A length adjustment on a forearm frame uses an 8 mm rod sliding in a steel sleeve, 15 mm outside with an 8.2 mm bore. An M5 screw through the sleeve's side locks the rod by hand on one side of the frame, and limits its travel on the other. The sleeve's wall is only 3.4 mm, too short for a thread that is used every day.

Give me a piece that adds thread there. It stands on a flat, round floor, 10.1 mm across, cut into the sleeve 5.5 mm from the bore's axis. The knob's underside comes down to 14 mm from that axis when tight. The lock must hold 100 N along the rod. The sleeve is plated afterwards. 1,000 a year.

A small round boss, welded to the sleeve, is the simplest way to more thread. It is 6 mm long, which gives M5 seven and a half turns where the bare wall would give about four. Its top then lies 11.5 mm from the axis, 2.5 mm under the tightened knob, so the knob always reaches the rod before it reaches the boss.

At 10 mm across it has 2.5 mm of metal round the thread and just fits the floor, which is 10.1 mm across where the 15 mm sleeve is 10.2 mm wide. S235 welds cleanly to the steel sleeve and takes the same chrome. It is turned and tapped right through from bright bar, with light chamfers at both ends. The thread is plugged while the sleeve is plated: a layer of only 0.01 mm would take 0.04 mm off its pitch diameter, and an M5 screw may have little over 0.02 mm to spare.

The part in FreeCAD (millimetres):

```python
"""Sleeve boss. Its foot is at z = 0, on the sleeve's floor, 5.5 from the bore's axis; z points away from the bore."""

import FreeCAD as App
import Part
from FreeCAD import Vector

EDGE = 0.3  # lead-in chamfer

NIB_D = 10
NIB_L = 6
NIB_HOLE = 5  # tap, through

boss = Part.makeCylinder(NIB_D / 2, NIB_L)
boss = boss.makeChamfer(EDGE, [e for e in boss.Edges if isinstance(e.Curve, Part.Circle)])
boss = boss.cut(Part.makeCylinder(NIB_HOLE / 2, NIB_L + 2, Vector(0, 0, -1)))

result = boss
Part.show(result)
```
